We stop an overrunning robot shoulder by folding an aluminium tube endwise. The tube is 28 mm outside and 24 mm inside, and its open end faces the blow. Your piece closes that end and spreads the load onto the rim.

Take the tube's end face as datum. A self-adhesive polyurethane pad, 25 mm across and 3 mm thick, goes on the outer face. A round steel striker, 30 mm in diameter and lying crosswise, hits the pad. The tube folds at about 30 kN.

The cap must stay in place on a moving arm without any screw, since the tube's own screw is reached through the open end before the cap goes on. Up to 9 mm is free between rim and striker, pad included. Each arm has two such stops, so 60 a year, plus spares.

The striker presses along a line while the tube carries on a ring, so the cap bends across its diameter. It must stay flat enough to load the whole rim, which rules out plastic and soft aluminium. I turn it from C45 bar and blacken it.

The head is 28 mm across, flush with the tube, and 6 mm thick, which with the pad fills the 9 mm. A solid spigot, 4 mm long, makes the middle 10 mm thick. Half of 30 kN acts about 8.3 mm from the centre line and gives 124 N m. That is about 300 MPa in the stepped section, close to the yield of C45 bar. A crash scraps the cap along with the tube, so I accept that.

The spigot is 24.06 mm in a 24 mm bore, a press fit that needs no screw. Small chamfers lead it in.

The model, in CadQuery:

```python
"""Crush cap."""

import cadquery as cq

edge = 0.5  # a lead-in chamfer on each outer corner

CRUSH_D = 28
CRUSH_WALL = 2
CRUSH_CAP_H = 6
CRUSH_SPIGOT = 4
CRUSH_GRIP = 0.06

result = (
    cq.Workplane("XY")
    .circle(CRUSH_D / 2)
    .extrude(CRUSH_CAP_H)
    .edges("%CIRCLE")
    .chamfer(edge)
    .faces("<Z")
    .workplane()
    .circle((CRUSH_D - 2 * CRUSH_WALL + CRUSH_GRIP) / 2)
    .extrude(CRUSH_SPIGOT)
    .faces("<Z")
    .edges()
    .chamfer(edge)
)
```
